- Static seal between a camera's round base and the flat underside of a robot's bottom plate.
- Datum: the camera's pan axis.
- The base touches the plate, metal to metal, out to 140 mm diameter. From there to its edge at 156 mm it lies 1.5 mm lower: that is the seal's room. The outer side is open.
- Four M5 screws on a 115 mm circle clamp the joint.
- Dripping water and dust outside, electronics inside; no pressure to speak of.
- The joint is opened only for repair.
- 80 a year.

Since the metal faces meet, the gap is always 1.5 mm and the screws can't crush the seal. A flat ring of 2 mm EPDM sheet is then squeezed by a quarter, enough to follow small unevenness. EPDM stands water and ageing, and cutting it from sheet needs no mould.

The ring's bore is 140.4 mm, so it slips over the raised face and centres itself. It is 154 mm outside, 1 mm inside the base's edge all round. Squeezed rubber keeps its volume: 6.8 x 2 / 1.5 = 9 mm of width on a seat of 8 mm. It therefore bulges about 1 mm past the edge, which the open side allows.

The part in build123d (millimetres):

```python
"""Camera gasket."""

from build123d import *

CENTRE = [(0, 0)]
GASKET_T = 2
CAMERA_D = 156
CAMERA_SEAT = 140  # its gasket lies outside this


def disc(d, z0, z1, spots=CENTRE, on=Plane.XY, mode=Mode.ADD):
    with Locations(*[on.location * Pos(x, y, (z0 + z1) / 2) for x, y in spots]):
        Cylinder(d / 2, abs(z1 - z0), mode=mode)


def hole(d, z0, z1, spots=CENTRE, on=Plane.XY):
    disc(d, z0, z1, spots, on, Mode.SUBTRACT)


with BuildPart() as gasket:
    disc(CAMERA_D - 2, 0, GASKET_T)
    hole(CAMERA_SEAT + 0.4, 0, GASKET_T)

result = gasket.part
```
